Design the link between a robot's shoulder servo and the joint that lifts its arm sideways.

- Datum: the centre of the shoulder horn's face. The horn is a 20 mm disc with four M3 holes on a 14 mm circle and a screw head in its middle.
- The arm's axis runs fore and aft, 30 mm outward from that face and 22 mm above the datum.
- The arm joint is 52 mm wide, centred on the datum. At one end is an identical horn. At the other is a flanged bearing of 8 mm outside diameter, pushed in from outside.
- The arm swings from hanging to 155° outward. The joint's upper end sweeps a radius of 25 mm about the arm's axis.
- The arm's servo can stall at 1 N m.
- The same part must fit left and right arms; 800 are needed a year.

The arm joint has to be held at both ends from a single disc, which calls for a fork: a web on the shoulder horn and two cheeks, 52 mm apart inside. It is laser cut from 2 mm 6061-T4 and bent twice.

The arm's axis is both out and up from the horn, so the cheeks lean at 45° and end in a 12.5 mm radius round the axis. An 18 mm radius eases the outer knee. The web's inner face is 28 mm from the axis, 3 mm outside the joint's sweep.

Both cheeks have the same holes, among them an 8 mm centre, reamed as the bearing's seat, and four screw holes round it. Either cheek can take the horn, so the part has no hand.

A stalled arm servo twists the 25 mm web. At its 3.2 mm tie hole, 21.8 mm wide, the shear is 3 × 1,000 / (21.8 × 2²) = 34 MPa, about half of what the alloy bears.

The model, in OpenSCAD:

```openscad
// Slanted U bracket. The origin is the centre of the shoulder horn's face; x points up, z outward, and y runs along the arm's axis.

$fn = 96;

T = 2;
BEND_R = 2;
CORNER = T + BEND_R;  // a bend ends this far from the outer face
STRAP = 25;  // width of the web
PATTERN_R = 7;
CENTRE_HOLE = 8;  // in a cheek it is the H7 seat of an F693ZZ bearing
M3_HOLE = 3.2;
U_HALF = 26;  // half the inside width
U_OUT = U_HALF + T;
U_TIE_HOLE = 21;  // in the web, from its middle
U_CHEEK_HOLE = 19;  // from the axis
SLANT_OUT = 30;
SLANT_UP = 22;
SLANT = 45;
SLANT_KNEE_R = 18;
eps = 0.01;

function polar(r, angle) = r * [cos(angle), sin(angle)];

// Where a line from the point touches the circle, passing it on the right.
function tangent(point, centre, r) =
    let (way = point - centre)
    centre + polar(r, atan2(way.y, way.x) + acos(r / norm(way)));

// A centre hole and four M3 holes round it, as on the horn.
module pattern() {
    circle(d = CENTRE_HOLE);
    for (angle = [0 : 90 : 270])
        translate(polar(PATTERN_R, angle))
            circle(d = M3_HOLE);
}

// Section of a sheet that lies on z = 0 from y0 to y1, with both ends bent up by the rise.
module channel(y0, y1, rise) {
    module bend(r)
        offset(r = r)
            translate([y0 + CORNER, CORNER])
                square([y1 - y0 - 2 * CORNER, rise]);

    intersection() {
        difference() {
            bend(CORNER);
            bend(BEND_R);
        }
        translate([y0, 0])
            square([y1 - y0, rise]);
    }
}

// A U with the child's outline on both cheeks.
module fork(height) {
    difference() {
        intersection() {
            rotate([90, 0, 90])
                linear_extrude(4 * STRAP, center = true)
                    channel(-U_OUT, U_OUT, height);
            rotate([90, 0, 0])
                linear_extrude(2 * (U_OUT + eps), center = true)
                    children();
        }
        translate([0, 0, -eps])
            linear_extrude(T + 2 * eps) {
                pattern();
                for (y = [-U_TIE_HOLE, U_TIE_HOLE])
                    translate([0, y])
                        circle(d = M3_HOLE);
            }
    }
}

half = STRAP / 2;
eye = [SLANT_UP, SLANT_OUT];
root = [half, CORNER + T];
near = tangent(root, eye, half);
far = eye + polar(half, 90 + SLANT);
knee = [-half, far.y - (far.x + half) * tan(SLANT)];
knee_turn = 90 - SLANT;
knee_centre = knee + SLANT_KNEE_R * [1, -tan(knee_turn / 2)];
knee_steps = 12;

module cheek() {
    difference() {
        union() {
            polygon(concat(
                [[-half, 0], [half, 0], root, near, far],
                [for (i = [0 : knee_steps])
                    knee_centre + polar(SLANT_KNEE_R, 90 + SLANT + i * knee_turn / knee_steps)]
            ));
            translate(eye)
                circle(half);
        }
        translate(eye)
            rotate(SLANT)
                pattern();
        translate(eye - polar(U_CHEEK_HOLE, SLANT))
            circle(d = M3_HOLE);
    }
}

fork(SLANT_OUT + STRAP)
    cheek();
```
